- Rear wall of a welded floor bracket that carries two legs of a motion platform; an outrigger is bolted to its outside.
- Datum: middle of the line where its outer face meets the floor plate's top. Heights run up the face, which leans 29° inward from vertical.
- Two sloping seats, 20 mm thick, butt against its inside. Their top faces meet the outer face 234 mm up at the middle and 125 mm up at 221 mm to each side.
- Side walls end at 221 mm each side.
- The bracket's foot, a 20 mm plate that lies on the floor plate, is welded against its inside. The foot's top meets the inside 34 mm up.
- The outrigger's plate is 15 mm thick, with 17.5 mm holes at 0 and ±170 mm, 39 and 87 mm up.
- In a crash stop the legs pull up along the face with 140 kN together, partly taken by the bracket's foot.
- Indoors, dry.
- 60 a year.

The wall has to close the bracket and give the outrigger a threaded face, so it is a 20 mm plate of S355, cut to a gabled outline and welded in. It covers the ends of both seats, and its upper edges follow their top faces. Those edges are square to the plate; only the bottom edge is bevelled, by 29°, to stand flat on the floor plate.

Six M16 threads go right through. A 30 mm screw reaches 15 mm into them past the outrigger's plate. If these six took the whole 140 kN in shear, each would carry 23 kN, or 149 MPa on 157 mm², which class 12.9 screws bear easily.

The threads lie near the weld seams, so they are drilled and tapped after welding. Heat would otherwise pull them out of place. The lower three come out 31 to 47 mm up, partly against the bracket's foot, so they are drilled 32 mm deep, 12 mm past the wall's inside and into the foot's upper edge. That lets the tap run through.

The model, in CadQuery:

```python
"""Back plate. It is built from the datum, with y up its outer face and z outward from it.
A corner's frame starts on the floor in the middle of the machine, with x along the rim, y outward and z up."""

import cadquery as cq

TOP_TURN = 60  # the top triangle against the base
LOWER_JOINT = cq.Vector(150, 1440, 205)  # centre of the cross, in a base corner's frame
UPPER_JOINT = cq.Vector(133, 1135, 1564)  # centre of the cross, in a top corner's frame
FLOOR_T = 25
SEAT_T = 20
WEDGE_X = 221
WEDGE_BACK = 127  # from the leg's axis to the back face
SLOPE_SCREW_PITCH, SLOPE_SCREW_ROWS = 170, (39, 87)
SLOPE_SCREW = 16
YOKE_H = 105
X = cq.Vector(1, 0, 0)
Z = cq.Vector(0, 0, 1)

upper = cq.Location((-UPPER_JOINT.x, UPPER_JOINT.y, UPPER_JOINT.z))
turned = cq.Location((0, 0, 0), (0, 0, 1), -TOP_TURN) * upper
LEG_WAY = (cq.Vector(turned.toTuple()[0]) - LOWER_JOINT).normalized()
LOWER_SEAT = LOWER_JOINT - LEG_WAY * YOKE_H
BACK_WAY = LEG_WAY.cross(X).normalized()
BACK = cq.Plane(
    origin=(0, (LOWER_JOINT.dot(BACK_WAY) + WEDGE_BACK - FLOOR_T * BACK_WAY.z) / BACK_WAY.y, FLOOR_T),
    xDir=X * -1,
    normal=BACK_WAY,
)


def roof(x):
    """Height of the wedge's roof at x, seen on its back face."""
    return LEG_WAY.dot(LOWER_SEAT - BACK.origin - X * x) / LEG_WAY.dot(BACK.yDir)


SLOPE_SCREWS = [(k * SLOPE_SCREW_PITCH, y) for y in SLOPE_SCREW_ROWS for k in (-1, 0, 1)]

shoulder, apex = roof(WEDGE_X), roof(0)
back = (
    cq.Workplane("XY")
    .polyline([
        (WEDGE_X, -SEAT_T),
        (WEDGE_X, shoulder),
        (0, apex),
        (-WEDGE_X, shoulder),
        (-WEDGE_X, -SEAT_T),
    ])
    .close()
    .extrude(-SEAT_T)
)

# the lower edge is bevelled to lie flat on the floor plate
bevel = (
    cq.Workplane("YZ")
    .polyline([
        (0, 0),
        (SEAT_T * BACK_WAY.z / BACK_WAY.y, -SEAT_T),
        (-SEAT_T, -SEAT_T),
        (-SEAT_T, 0),
    ])
    .close()
    .extrude(WEDGE_X, both=True)
)

result = (
    back.cut(bevel)
    .copyWorkplane(cq.Workplane("XY"))
    .pushPoints(SLOPE_SCREWS)
    .hole(SLOPE_SCREW)
)
```
